- One of four brackets that hang a sprayer drone's tank on its landing legs.
- Datum: the tank bolt's axis, on top of the tank's flat ledge. Measure outboard and up.
- An M5 bolt comes up through the ledge at the datum, inside a steel sleeve that ends flush with it.
- The tank's side rises 9 mm inboard of the bolt.
- Outboard, the leg's collar has a flat pad, 11 mm wide and 22 mm high, whose top leans inboard by 20°.
- An M4 bolt comes through the pad, square to it, 12.1 mm outboard and 13.3 mm up.
- The bolts are tightened from below and from outboard. There is no room for a spanner between leg and tank.
- Load: 120 N downward in a hard landing.
- Pesticide and fertiliser. 12,000 a year.

Both bolts arrive from the far side and no spanner reaches between leg and tank, so the bracket itself must be the nut. That decides the thickness: 8 mm gives the M5 and the M4 enough thread in soft aluminium. A bent sheet would need separate captive nuts.

The section is an L whose back leans by 20° to lie flat on the leg's pad. It is the same all along, so I extrude it in 6063-T6, saw off 22 mm pieces and tap both holes in a jig. The odd angle then costs nothing per piece. The pieces are tumbled and anodised.

Strength is no concern. 120 N at 12.1 mm is 1.5 N m, and the back's net section beside the M4 thread sees about 8 MPa.

The floor stops 6 mm inboard of the bolt, which leaves 3 mm to the tank's side. The back ends about 9 mm above the M4 bolt, measured along the pad.

CAD program (build123d, mm):

```python
"""Tank bracket."""

import math
from build123d import *

SKID_Y = 285
SKID_Z = 14
SPLAY = 20
UPPER_RUNG = 353
TEE_PAD = 13
BRACKET_W, BRACKET_BACK, BRACKET_FLOOR, BRACKET_EDGE = 22, 8, 8, 6
TANK_Z = 353
LEDGE_Z = -25
HANGER_Y = 140


def prism(points, plane, half):
    """An outline on a plane, drawn out by half to each side."""
    with BuildPart() as solid:
        with BuildSketch(plane.offset(-half)):
            Polygon(*points, align=None)
        extrude(amount=2 * half, dir=plane.z_dir)
    return solid.part


AGAINST_Y = Rot(90, 0, 0)
LADDER = Pos(0, -SKID_Y, SKID_Z) * Rot(-SPLAY, 0, 0)  # the frame of the right-hand pair of landing legs: z up the legs, y inboard


def bracket_section():
    """The y, z corners of the tank bracket about its bolt: a floor on the tank's ledge, and a back that leans with the leg."""
    lean = math.tan(math.radians(SPLAY))
    origin = Vector(0, -HANGER_Y, TANK_Z + LEDGE_Z)
    outer, inner = ((LADDER * Pos(0, TEE_PAD + t, UPPER_RUNG + 9)).position - origin for t in (0, BRACKET_BACK))
    return [(outer.Y - outer.Z * lean, 0), (BRACKET_EDGE, 0), (BRACKET_EDGE, BRACKET_FLOOR),
            (inner.Y - (inner.Z - BRACKET_FLOOR) * lean, BRACKET_FLOOR), (inner.Y, inner.Z), (outer.Y, outer.Z)]


BRACKET_BOLT = Pos(0, HANGER_Y, -TANK_Z - LEDGE_Z) * LADDER * Pos(0, TEE_PAD, UPPER_RUNG) * AGAINST_Y

with BuildPart() as bracket:
    add(prism(bracket_section(), Plane.YZ, BRACKET_W / 2))
    Hole(2.5, BRACKET_FLOOR + 0.5)
    with Locations(BRACKET_BOLT):
        Hole(2, BRACKET_BACK + 1)

result = bracket.part
```
